A toy dog's white muzzle needs its black nose, as a separate piece. The muzzle has a pocket for it: an oval 16.7 mm wide and 14.4 mm high at its flat floor, opening forward at 1 degree. The pocket is about 6 mm deep at mid-height and runs out to nothing at the top, where its floor ends 1.2 mm short of the oval.

The floor is 1.6 mm thick. A 2.2 x 6.5 mm tapping screw comes through it from inside the head, 7.65 mm above the pocket's lowest point.

Small children will pull at the nose, and bite it. It has to stay on at 70 N and have no sharp edge. The yearly need is 100,000.

Because the screw comes from behind, nothing shows in front and a child finds nothing to undo. It reaches 6.5 - 1.6 = 4.9 mm into a 4.6 mm boss. The last 1.75 mm is its point, so 3.15 mm of full thread holds. At 70 N the thread's cylinder sees 70 / (π x 2.2 x 3.15) = 3.2 MPa, and ABS bears about 20 MPa in shear.

The piece is black ABS, injection moulded and open at the back. Its wall is 1.4 mm, so the front doesn't sink as a solid lump would. The boss's pilot hole is 8.6 mm deep for the same reason: 7 mm would do for the screw, but would leave 3.2 mm of plastic to the front, which can sink. At 8.6 mm it leaves 1.6 mm on its axis and 1.4 mm at its upper rim, where the ball curves back. The nose fills the pocket's outline with 0.15 mm of play, and the oval keeps it from turning.

A ball of 10.5 mm radius shapes the front, and its rim is rounded 1.5 mm for fingers and teeth. The front stands 10.4 mm from the pocket's floor, so it rises clear of the muzzle.

The back edge is rounded 0.5 mm. At the top, where the pocket runs out, it stands up to 1 mm above the muzzle over some 13 mm, and a square edge would be sharp to a child's fingers there. The round goes on inside the pocket, where it leaves 0.9 mm of the wall to bear on the floor.

The mould's gate needs a hidden place. I cut a small flat on the underside, inside the pocket, where the gate's stub touches nothing.

CAD program (build123d, mm):

```python
"""Nose, as it sits in the head: x forward, z up. The pocket's floor is at x = 55 and its lowest point at z = 65.35."""

import math
from bisect import bisect
from functools import cache
from itertools import accumulate
from typing import NamedTuple
from build123d import *

DRAFT, PIN_DRAFT = 1.5, 0.6  # skins; ribs, bosses and cores
PLAY = 0.15
FAR = 200  # beyond any piece
SCREW_D = 2.2
PILOT_D, CLEAR_D, BOSS_D, WELL_D, TUBE_D, WELL_FLOOR = 1.78, 2.4, 4.6, 4.8, 7.2, 1.6
SUNK_HEAD = 3.8
SUNK_IN = 0.1
INSERT = (3, 3)
INSERT_WELL, INSERT_BOSS_D = (4.4, 3.5), 7  # the well gives the screw room to back out of its insert
ALONG_X = Plane.YZ.location  # for features drawn along z that run along x


def centred(rows):
    """Rows (x, half width, z0, z1, above, below, widest line) that are the same left and right."""
    return tuple((x, -half, half, *rest) for x, half, *rest in rows)


NOSE = (centred([(55, 8.2, 65.5, 79.6, 2.6, 1.7, 73), (69, 7.6, 66.1, 79, 2.6, 1.7, 73)]), 0, 6.5)
NOSE_WALL, NOSE_SCREW_Z, NOSE_BALL = 1.4, 73, ((54.9, 0, 71), 10.5)  # a ball rounds its front
NOSE_FLAT_Z = 65.9  # a flat under its tip leaves room in the seat for its gate's stub
NOSE_BACK_R = 0.5  # its back edge stands above the muzzle at the top
ROUND, TIP = 12, 0.002  # points to half a row; the share of a dome that is left off its tip
LEVEL = (0, 0, 0)  # a parting plane: its height at the origin, and its rise along x and y


def row_at(form, x):
    """The row at x, on a smooth curve through the given ones, drawn in by the domes."""
    rows, start, end = form
    k = min(max(bisect([r[0] for r in rows], x) - 1, 0), len(rows) - 2)
    before, a, b, after = (rows[min(max(k + i, 0), len(rows) - 1)] for i in (-1, 0, 1, 2))
    h, t = b[0] - a[0], (x - a[0]) / (b[0] - a[0])
    _, y0, y1, z0, z1, above, below, mid = (
        (1 + 2 * t) * (1 - t) ** 2 * p + t * t * (3 - 2 * t) * q + h * t * (1 - t) * ((1 - t) * (q - o) / (b[0] - before[0]) - t * (r - p) / (after[0] - a[0]))
        for o, p, q, r in zip(before, a, b, after))
    f = math.prod(math.sqrt(1 - (1 - gap / depth) ** 2) for gap, depth in ((x - rows[0][0], start), (rows[-1][0] - x, end)) if depth and gap < depth)
    return x, (y0 + y1) / 2, f * (y1 - y0) / 2, f * (z1 - mid), f * (mid - z0), above, below, mid


def spot(form, side, x, turn):
    """The skin's point at x, at an angle round the row. A half (side 1 or -1) leans in from the parting plane by the draft."""
    x, y, half, up, down, above, below, mid = row_at(form, x)
    c, s = math.cos(turn), math.sin(turn)
    high, n = (up, above) if s >= 0 else (down, below)
    r = (abs(c) ** n + abs(s) ** n) ** (-1 / n)
    lean = slope(DRAFT) * abs(side * high * r * s)
    first, last = form[0][0][0], form[0][-1][0]
    tips = bool(form[1]) * (last - x) - bool(form[2]) * (x - first)
    return Vector(x + lean * tips / (last - first), y + (half - lean) * r * c, mid + high * r * s)


def stations(form):
    """Places along a form at even steps over its skin."""
    rows, start, end = form
    first, last = rows[0][0] + TIP * start, rows[-1][0] - TIP * end
    along = lambda k: first + (last - first) * (1 - math.cos(math.pi * k / 80)) / 2
    guide = [(r[0], r[2], max(r[3:5])) for r in (row_at(form, along(k)) for k in range(81))]
    run = [0, *accumulate(math.dist(a, b) for a, b in zip(guide, guide[1:]))]
    count = min(max(round(run[-1] / 5), 14), 28)
    marks = [(min(bisect(run, s := run[-1] * k / count), 80), s) for k in range(count + 1)]
    return [along(i - (run[i] - s) / (run[i] - run[i - 1])) for i, s in marks]


def section(form, wall, side, past, x, way, lean=LEVEL):
    """The outline at x, a wall's thickness under the skin. way is -1 at the form's start and 1 at its end."""
    turns = [(side or 1) * min(max(k * math.pi / ROUND, 1e-6), math.pi - 1e-6) for k in range(ROUND + 1)] if side else [k * math.pi / ROUND - math.pi / 2 for k in range(2 * ROUND)]
    points, ways = [], []
    for turn in turns:
        p = spot(form, side, x, turn)
        ways.append(((spot(form, side, x, turn + 1e-7) - p) * 1e7).normalized())
        out = ways[-1].cross((spot(form, side, x + 1e-4, turn) - p) * 1e4).normalized()
        if way and form[1 + (way > 0)]:
            p = Vector(x - way * wall, p.Y, p.Z)
        elif way:
            p = Vector(x + way * past, p.Y, p.Z) - Vector(0, out.Y, out.Z) * (wall / (1 - out.X**2))
        else:
            p -= out * wall
        points.append(p - Vector(0, 0, side * past * math.cos(turn) ** 2))
    if not side:
        return Wire([Edge.make_spline(points, periodic=True, parameters=list(range(2 * ROUND + 1)))])
    for k in (0, -1):
        points[k] = Vector(points[k].X, points[k].Y, -side * past)
    ends = [Vector(ways[k].X * (not way), ways[k].Y, ways[k].Z) * (side * (points[k] - points[n]).length) for k, n in ((0, 1), (-1, -2))]
    sheared = lambda v, z: v + Vector(0, 0, z + lean[1] * v.X + lean[2] * v.Y)
    points, ends = [sheared(p, lean[0]) for p in points], [sheared(v, 0) for v in ends]
    return Wire([Edge.make_spline(points, ends, parameters=list(range(ROUND + 1)), scale=False), Edge.make_line(points[-1], points[0])])


@cache
def body(form, wall=0.0, side=0, past=0.0, lean=LEVEL):
    """The smooth solid of a form, or what lies a wall's thickness inside it; side 1 or -1 gives a half. It may run past its open face."""
    xs = stations(form)
    solid = Solid.make_loft([section(form, wall, side, past, x, (x == xs[-1]) - (x == xs[0]), lean) for x in xs])
    if not side:
        return solid
    flat = min(solid.faces(), key=lambda f: side * f.position_at(0.5, 0.5).Z if f.geom_type != GeomType.PLANE else FAR)
    faces = [f for f in solid.faces() if f != flat] + [Face(flat.outer_wire())]
    return Solid(Shell(faces))


def slope(angle):
    return math.tan(math.radians(angle))


def rod(d, z0, z1, at=(0, 0), draft=0.0):
    """A round post or hole along z, d across at z0; with draft it widens toward z1."""
    base, high = Plane((*at, z0), x_dir=(0.6, 0.8, 0), z_dir=(0, 0, z1 - z0)), abs(z1 - z0)
    return Solid.make_cone(d / 2, d / 2 + high * slope(draft), high, base) if draft else Solid.make_cylinder(d / 2, high, base)


def pad(length, width, z0, z1, at=(0, 0), draft=0.0, r=0.0):
    """A rib, block or pocket along z, length x width at z0, with corners of radius r; with draft it widens toward z1."""
    more = abs(z1 - z0) * slope(max(draft, 0))
    wide, narrow = (z1, z0) if draft > 0 else (z0, z1)
    face = Face.make_rect(length + 2 * more, width + 2 * more, Plane((*at, wide), x_dir=(1, 0, 0), z_dir=(0, 0, narrow - wide)))
    face = face.fillet_2d(r + more, face.vertices()) if r else face
    return Solid.extrude_taper(face, (0, 0, narrow - wide), abs(draft)) if draft else Solid.extrude(face, (0, 0, narrow - wide))


def beyond(z, way=1):
    """All that lies above z, or below it."""
    return pad(2 * FAR, 2 * FAR, z, z + way * FAR)


def turned(profile):
    with BuildPart() as part:
        with BuildSketch(Plane.XZ):
            Polygon(*profile, align=None)
        revolve(axis=Axis.Z)
    return part.part


def within(shapes, limit):
    """Bosses and ribs, ended inside the wall that they stand on."""
    return (Part() + shapes & limit).solids()


class Screwed(NamedTuple):
    """A tapping screw between two shells. It runs along z (way 1 or -1) down a well, and into a boss that ends at z."""
    x: float
    y: float
    z: float
    way: int
    depth: float = 7  # of the pilot hole

    def tube(self, reach=50):
        return rod(TUBE_D, self.z + self.way, self.z - self.way * reach, self[:2], PIN_DRAFT)

    def well(self, reach=60):
        floor = self.z - self.way * WELL_FLOOR
        return [rod(WELL_D, floor, floor - self.way * reach, self[:2], PIN_DRAFT), rod(CLEAR_D, floor - self.way, self.z + self.way, self[:2]),
                rod(BOSS_D + 2 * PLAY, self.z, self.z + 1.5 * self.way, self[:2], 8)]

    def boss(self, reach=40):
        return rod(BOSS_D, self.z, self.z + self.way * reach, self[:2], PIN_DRAFT)

    def pilot(self, d=PILOT_D):
        return rod(d, self.z - self.way, self.z + self.way * self.depth, self[:2], -PIN_DRAFT)

    def insert_boss(self, reach):
        return rod(INSERT_BOSS_D, self.z + self.way * reach, self.z, self[:2], PIN_DRAFT)

    def insert_seat(self):
        """The well, the hole that takes the insert, and room under the screw's tip."""
        top = self.z + self.way * INSERT_WELL[1]
        return [rod(INSERT_WELL[0], top, self.z - self.way, self[:2], PIN_DRAFT), rod(INSERT[0], top, top + self.way * INSERT[1], self[:2]),
                rod(CLEAR_D, top, self.z + self.way * self.depth, self[:2])]

    def countersink(self):
        """A countersunk hole."""
        return self.head() * turned([(0, 1), (SUNK_HEAD / 2 + SUNK_IN, 1), (SUNK_HEAD / 2 + SUNK_IN, 0), (SCREW_D / 2, (SCREW_D - SUNK_HEAD) / 2 - SUNK_IN), (SCREW_D / 2, -2), (0, -2)])

    def head(self, grip=WELL_FLOOR):
        return Pos(self.x, self.y, self.z - self.way * grip) * Rot(90 + 90 * self.way, 0, 0)


NOSE_SCREW = Screwed(0, NOSE_SCREW_Z, NOSE[0][0][0], 1, 8.6)  # deeper than the screw needs, so that the front doesn't sink


def nose_body(wall=0.0):
    centre, radius = NOSE_BALL
    return body(NOSE, wall, 0, 0.2 * bool(wall)) & Pos(*centre) * Rot(0, 0, 180) * Solid.make_sphere(radius - wall)


with BuildPart() as nose:
    add(nose_body())
    fillet(nose.faces().filter_by(GeomType.SPHERE)[0].outer_wire().edges(), 1.5)
    fillet(nose.edges().group_by(Axis.X)[0], NOSE_BACK_R)
    add(Pos(NOSE_SCREW.z, 0, NOSE_FLAT_Z) * Rot(0, -PIN_DRAFT, 0) * beyond(0, -1), mode=Mode.SUBTRACT)
    add(nose_body(NOSE_WALL), mode=Mode.SUBTRACT)
    add(within([ALONG_X * NOSE_SCREW.boss(15)], nose_body(NOSE_WALL / 2)))
    add(ALONG_X * NOSE_SCREW.pilot(), mode=Mode.SUBTRACT)

result = nose.part
```
